Under each leg of a wheeled laboratory table, this piece carries a swivel caster outboard of the leg, so that the table is harder to tip. From the leg's axis, a 38.1 mm square tube with a 32.5 mm hollow stands on its upper face, and the caster's 1/2-13 stem, 25.4 mm long, comes up 57.15 mm outward, with a 27 mm washer, a lock washer (5.6 mm thick together) and a nut that needs 11 mm of thread; the caster's seat is 152.4 mm above the floor, and its 127 mm wheel trails the stem by 35 mm in any direction. Each wheel carries 1,100 N and must climb 10 mm door sills slowly, the tube must not hold wash water, and 1,600 are needed a year.

Bending at the tube's outer face decides this plate. With the wheel trailing outward, 1,100 N acts 73 mm from that face. On a 10 mm sill, 0.64 times the load also pushes horizontally at the axle, 93 mm below the plate's mid-thickness. Together they make about 146 Nm.

At 44.45 mm wide and 7.94 mm thick, that is about 312 MPa. I therefore use S355; S235 would yield. A harder blow can still bend the plate, so a loaded table must cross sills slowly. The thickness leaves 11.9 mm of stem for the nut.

The width leaves a 3.2 mm ledge for the weld on each side of the tube, and the heel leaves 6.4 mm behind it. Beyond the stem the plate runs on 22.2 mm, so the washer bears fully.

The stem's hole is 13.5 mm, and a 10 mm hole under the tube drains it. Both are wider than the plate is thick, which suits laser cutting. The corners have a 4 mm radius, and tumbling removes the oxide edge before welding.

The model, in CadQuery:

```python
"""Foot plate."""

import cadquery as cq

IN = 25.4
TUBE = 1.75 * IN  # outer leg, which slides over the 38.1 mm tube on this plate
FOOT_W, FOOT_R = TUBE, 4
FOOT_T = 5 / 16 * IN
FOOT_HEEL, FOOT_TOE = IN, 7 / 8 * IN  # plate beyond the leg's axis, and beyond the stem's
STEM_OUT = 2.25 * IN  # stem from the leg's axis
STEM_HOLE_D = 13.5  # clears a 1/2-13 stem
DRAIN_D = 10  # through the plate, under the leg's hollow

plate = (
    cq.Workplane("XY")
    .box(FOOT_W, FOOT_HEEL + STEM_OUT + FOOT_TOE, FOOT_T, centered=(True, False, False))
    .translate((0, -FOOT_HEEL, 0))
    .edges("|Z")
    .fillet(FOOT_R)
)
stem_hole = cq.Workplane("XY").center(0, STEM_OUT).circle(STEM_HOLE_D / 2).extrude(FOOT_T)
drain = cq.Workplane("XY").circle(DRAIN_D / 2).extrude(FOOT_T)

result = plate.cut(stem_hole).cut(drain)
```
